This pin connects a telescope's turning yoke to a fixed 608 bearing and carries 49 N of thrust into it, turning at 2° a second at most, in dew. Starting at the bearing's front face: behind it lies the bearing, 8 mm bore and 7 mm wide, whose inner ring is 12.5 mm across; from 3 to 8 mm in front stands a fixed plate with a 13 mm wide slot; at 11 mm begins a two-part clamp with an 8 mm bore 21 mm deep, in which a 2.2 mm wide rib, 13 mm inside the clamp's face, narrows the bore to 6.4 mm. A shim ring of 14 mm outside diameter goes against the clamp's face, nominally 1 mm thick but chosen between 0.5 and 2 mm to set the yoke's position. Yearly quantity: 50.

Three diameters follow from the neighbours, and a lathe makes them all. Stainless 303 turns easily and stands the dew.

The collar between bearing and shim is 11.5 mm across. It rests on the bearing's inner ring only and passes the 13 mm slot with 0.75 mm a side. It is 10 mm long, so a 1 mm shim puts the clamp at 11 mm.

The journal is 8 mm with a k6 fit for pressing into the bearing. It is 8 mm long, and a 0.5 mm chamfer starts it.

The shank is 8 mm across and 21 mm long. The clamp's rib must enter it, wherever the shim puts it: 13.5 to 15.7 mm from the collar with the thinnest shim, 15 to 17.2 mm with the thickest. A groove from 12.5 to 17.5 mm, 6 mm in diameter, takes every case and keeps the pin from pulling out.

The journal is cut first, then the shank with the collar held in a collet.

The model, in build123d:

```python
"""Pivot pin. z = 0 is the shoulder on the bearing."""

from build123d import *

LEAD_IN = 0.5
BEARING_BORE = 8
BEARING_W = 7
JOURNAL_D = BEARING_BORE + 0.005
COLLAR_D = 11.5  # a shoulder that touches the inner ring only
PIN_SHANK, PIN_COLLAR, PIN_GROOVE = 21, 10, (6, 5, 12.5)  # the groove's diameter, width and height above the collar


def outline(points):
    """A polygon's points, wound anticlockwise."""
    area = sum(a[0] * b[1] - b[0] * a[1] for a, b in zip(points, [*points[1:], points[0]]))
    return points if area > 0 else points[::-1]


def revolved(profile):
    """A round piece from its (radius, z) profile."""
    with BuildPart() as part:
        with BuildSketch(Plane.XZ):
            Polygon(*outline(profile), align=None)
        revolve(axis=Axis.Z)
    return part.part


JOURNAL = BEARING_W + 1

j, r, c, top = JOURNAL_D / 2, BEARING_BORE / 2, COLLAR_D / 2, PIN_COLLAR + PIN_SHANK
g, low, high = PIN_GROOVE[0] / 2, PIN_COLLAR + PIN_GROOVE[2], PIN_COLLAR + PIN_GROOVE[2] + PIN_GROOVE[1]

result = revolved([(0, -JOURNAL), (j - LEAD_IN, -JOURNAL), (j, LEAD_IN - JOURNAL), (j, 0), (c, 0), (c, PIN_COLLAR), (r, PIN_COLLAR),
                 (r, low), (g, low), (g, high), (r, high), (r, top - LEAD_IN), (r - LEAD_IN, top), (0, top)])
```
